A locker body needs a lid that ties its walls together. Nothing is stored on it.

Datum: lid's upper surface, locker's front face and centreline.

- Side walls: inner faces 223 mm from centre; holes 10 mm down, at 38, 115, 287 and 440 mm back. Bolt holes for an optional sloping top are at 200 and 350 mm back.
- The walls' front flanges: rear faces 22.9 mm back, holes 213.95 mm from centre, 10 mm down.
- Back panel: inner face 449.3 mm back; holes 110 mm each side of centre, 10 mm down.
- The front frame's flange passes 0.4 mm above, with holes 110 mm each side of centre, 32 mm back.
- Air leaves forward under the front edge, above a ledge 35.8 mm down.
- Fixings: 3.2 mm blind rivets, set from outside through 3.8 mm holes in the neighbours.
- All neighbours are painted before assembly.
- Needed: 4,000 a year.

Four neighbours stand upright round this lid, so it is a shallow tray with a flange turned down on each edge. With no load to carry, 0.7 mm DC01 steel is enough. It is turret punched, folded on the brake and powder coated.

Outside it measures 445.6 by 426 mm, which leaves 0.2 mm for paint at each wall, at the front flanges and at the back. All flanges are 20 mm deep, putting the fixing line 10 mm down in the middle of each. At the front that leaves about 16 mm above the ledge for air.

The rivets' blind ends close inside the tray, so its rivet holes are the tight ones, 3.5 mm; two more in the deck take the front frame. Four 5.5 mm holes serve the sloping top. The corners are notched so that the four folds do not run into one another.

The model, in CadQuery:

```python
"""Top."""

import cadquery as cq

WIDTH = 450
DEPTH = 450
FRAME_T, BODY_T = 0.9, 0.7  # frame and doors; body and shelves
BEND_R = 1  # inside every fold
BODY_NOTCH = BEND_R + BODY_T + 0.5
RIVET_HOLE = 3.5
COATS, FIT = 0.2, 0.4  # room for the powder between riveted sheets; with play, where the frame slides over the body
SPARE_HOLE = 5.5  # for bolting on a sloping top
REBATE = 20
HEM_T = 3 * FRAME_T  # hemmed edge of the front frame's door stop
TRAY_FRONT = REBATE + HEM_T + FIT  # the lid starts just behind the door stop
BODY_W = WIDTH - 2 * (FRAME_T + FIT)  # over the sides
BACK_FLANGE = 20
SIDE_FLANGE = 19.5
TRAY_W, TRAY_REAR, TRAY_H = BODY_W - 2 * (BODY_T + COATS), DEPTH - BODY_T - COATS, 20
TRAY_L, TRAY_Y = TRAY_REAR - TRAY_FRONT, (TRAY_FRONT + TRAY_REAR) / 2
FRONT_Y, REAR_Y = 38, DEPTH - BACK_FLANGE / 2
TRAY_YS, SPARE_YS = (115, 287), (200, 350)
NOSE_X = (BODY_W - SIDE_FLANGE) / 2  # rivets through the sides' front flanges
CROSS_XS, RAIL_Y = (-110, 110), 32  # rivets through the back and the top rail


def channel(plane, width, length, folds):
    """Channel by its outside sizes: web on top, two legs down, and the folds along the given axis."""
    section = cq.Workplane(plane, origin=(0, TRAY_Y, 0))
    outside = (
        section.rect(width, TRAY_H)
        .extrude(length / 2, both=True)
        .faces(">Z").edges(folds)
        .fillet(BEND_R + BODY_T)
    )
    inside = (
        section.center(0, -BODY_T)
        .rect(width - 2 * BODY_T, TRAY_H)
        .extrude(length / 2, both=True)
        .faces(">Z").edges(folds)
        .fillet(BEND_R)
    )
    return outside.cut(inside)


def make_tray():
    """Four flanges folded down; z = 0 is their rivet line."""
    tray = channel("XZ", TRAY_W, TRAY_L - 2 * BODY_NOTCH, "|Y").union(
        channel("YZ", TRAY_L, TRAY_W - 2 * BODY_NOTCH, "|X")
    )
    for ys, diameter in (((FRONT_Y, *TRAY_YS, REAR_Y), RIVET_HOLE), (SPARE_YS, SPARE_HOLE)):
        tray = tray.cut(
            cq.Workplane("YZ")
            .pushPoints([(y, 0) for y in ys])
            .circle(diameter / 2)
            .extrude(WIDTH, both=True)
        )
    for y, xs in ((TRAY_FRONT, (-NOSE_X, NOSE_X)), (TRAY_REAR, CROSS_XS)):
        tray = tray.cut(
            cq.Workplane("XZ", origin=(0, y, 0))
            .pushPoints([(x, 0) for x in xs])
            .circle(RIVET_HOLE / 2)
            .extrude(2 * BODY_T, both=True)
        )
    return tray


top = make_tray().cut(
    cq.Workplane("XY", origin=(0, 0, TRAY_H / 2))
    .pushPoints([(x, RAIL_Y) for x in CROSS_XS])
    .circle(RIVET_HOLE / 2)
    .extrude(2 * BODY_T, both=True)
)

result = top
```
